- Holds the two charging contacts on a mower's right flank and insulates them. 21 V, 1.5 A.
- Datum: midway between the contacts on the skirt's flat seat; x forward, y up, z outward.
- Seat recess: x -63.4 to 61.4, top edge y 13.4, lower edge y -14.4 behind x 5 and -23.4 ahead of x 16.
- Screw holes for 2.9 x 9.5 mm thread-forming screws from behind at x ±12, y 0; the wall there is 2.9 mm thick.
- Contacts at x ±40, y 0: brass strip 1.5 mm thick, lying flat. The nose is 28 mm wide and 8.5 long, the body behind it 30.4 wide and 12.2 long. A tail runs on through the skirt. At least 5 mm of nose must stand free.
- The station pushes 10 N on each contact.
- No further out than z 28, the mower's widest point. Rain and sun.
- 20,000 a year.

The station's push should not hang on two small screws. Each contact's body is therefore trapped between the horn's tip and the skirt, and the 10 N go through brass into the skirt. That sets the height: 12.2 mm of body, 0.1 of play and a 2.2 mm tip make 14.5 mm, and 6.3 mm of nose stands free.

PC-ABS is tough enough for docking knocks and insulates, but its ABS turns brittle in the sun. The horns are therefore moulded in PC-ASA, which is nearly as tough, shrinks about as much in the mould and stands the weather. One moulding carries both horns, so their 80 mm spacing does not depend on assembly. The slot in each tip is 27.8 mm long for the 28 mm nose and grips it before the screws go in.

The horns are hollow and taper from 40 x 18 mm to about 32 x 10 mm, so they draw from the mould. A 2.4 mm plate fills the recess with 0.4 mm all round. Between the horns a hollow bridge 9.4 mm high holds two screw bosses, with pilots 7.6 mm deep for the 6.6 mm of screw that reaches in.

The part in build123d (millimetres):

```python
"""Horns, moulded in PC-ASA."""

import math
from functools import cache
from build123d import *

PILOT_D = 3.3
SMALL_BOSS_D = 6.4
SMALL_PILOT_D = 2.3
HORN_X, HORN_Z, HORN_SEAT, HORN_TIP, HORN_WALL = (198, 278), 152, -195.5, -210, 2.2
CONTACT_W = 28
CONTACT_T = 1.5
HORN_PLATE = [(175, 138, 12), (243, 138, 6), (254, 129, 6), (299, 129, 7), (299, 165, 9), (175, 165, 12)]
HORN_SCREWS = [226, 250]


def tan(degrees):
    return math.tan(math.radians(degrees))


def oblong(x, y, length, width, r):
    return [(x + i * length / 2, y + j * width / 2, r) for i, j in ((-1, -1), (1, -1), (1, 1), (-1, 1))]


def outline(corners, z=0, grow=0):
    """A closed line through corners (x, y, radius), moved outward by grow."""
    points = [Vector(c[0], c[1], z) for c in corners]
    sense = math.copysign(1, sum(a.X * b.Y - b.X * a.Y for a, b in zip(points, points[1:] + points[:1])))
    turns = []
    for k, p in enumerate(points):
        before, after = (p - points[k - 1]).normalized(), (points[(k + 1) % len(points)] - p).normalized()
        out = Vector(before.Y + after.Y, -before.X - after.X) * (sense / (1 + before.dot(after)))
        p, r = p + out * grow, corners[k][2] if len(corners[k]) > 2 else 0
        if not r:
            turns.append((p, None, p))
            continue
        r = max(r + grow * sense * math.copysign(1, before.cross(after).Z), 0.3)
        half = math.acos(before.dot(after)) / 2
        turns.append((p - before * r * math.tan(half), p + (after - before).normalized() * r * (1 / math.cos(half) - 1), p + after * r * math.tan(half)))
    edges = []
    for (start, middle, end), following in zip(turns, turns[1:] + turns[:1]):
        if middle is not None:
            edges.append(Edge.make_three_point_arc(start, middle, end))
        edges.append(Edge.make_line(end, following[0]))
    return Wire(edges)


def tiers(corners, *levels):
    """A solid on one outline through levels (z, grow)."""
    return Solid.make_loft([outline(corners, z, grow) for z, grow in levels], ruled=True)


def prism(corners, z0, z1, draft=1, grow=0):
    """The outline at z0, narrowing by its draft toward z1."""
    if not draft:
        return Solid.extrude(Face(outline(corners, z0, grow)), (0, 0, z1 - z0))
    return tiers(corners, (z0, grow), (z1, grow - abs(z1 - z0) * tan(draft)))


def lathe(profile, at=(0, 0)):
    """A profile (r, z, radius) turned about the upright through at."""
    return Pos(*at) * Solid.revolve(Face(Plane.XZ * outline(profile)), 360, Axis.Z)


def post(at, d, z0, z1, draft=0.7):
    """A round post of diameter d at z0, narrowing by its draft toward z1."""
    return lathe([(0, z0), (d / 2, z0), (d / 2 - abs(z1 - z0) * tan(draft), z1), (0, z1)], at[:2])


def pilot(at, mouth, depth, d=PILOT_D):
    """A cored hole for a thread-forming screw, with its lead-in; a negative depth goes down."""
    way = math.copysign(1, depth)
    return lathe([(0, mouth - way), (d / 2 + 0.5, mouth - way), (d / 2 + 0.5, mouth), (d / 2, mouth + 0.6 * way), (d / 2 - abs(depth) * tan(0.6), mouth + depth),
                  (0, mouth + depth)], at[:2])


@cache
def make_horns():
    """Drawn as seen from the right, z outward from its seat; the datum midway between the contacts lies at x 238, y 152."""
    tip, middle = HORN_SEAT - HORN_TIP, sum(HORN_X) / 2
    with BuildPart() as room:
        add([prism(oblong(middle, HORN_Z, 56, 6, 1), -1, 7.2, 8),
             *(tiers(oblong(x, HORN_Z, 40, 18, 8.5), (-1, -2), (tip - 3.4, -3.7), (tip - HORN_WALL, -4.6)) for x in HORN_X)])
        add([post((x, HORN_Z), SMALL_BOSS_D + 0.6, -2, 9, -0.7) for x in HORN_SCREWS], mode=Mode.SUBTRACT)
    with BuildPart() as horns:
        add([prism(HORN_PLATE, 0, 2.4), prism(oblong(middle, HORN_Z, 52, 10, 2), 2, 9.4, 8),
             *(tiers(oblong(x, HORN_Z, 40, 18, 8.5), (2, 0), (tip - 2.5, -1.6), (tip, -3.8)) for x in HORN_X)])
        add([room.part, *(prism(oblong(x, HORN_Z, CONTACT_W - 0.2, CONTACT_T, 0), tip - 3, tip + 1, 0) for x in HORN_X), *(pilot((x, HORN_Z), 0, 7.6, SMALL_PILOT_D)
                for x in HORN_SCREWS)], mode=Mode.SUBTRACT)
    return horns.part


result = make_horns()
```
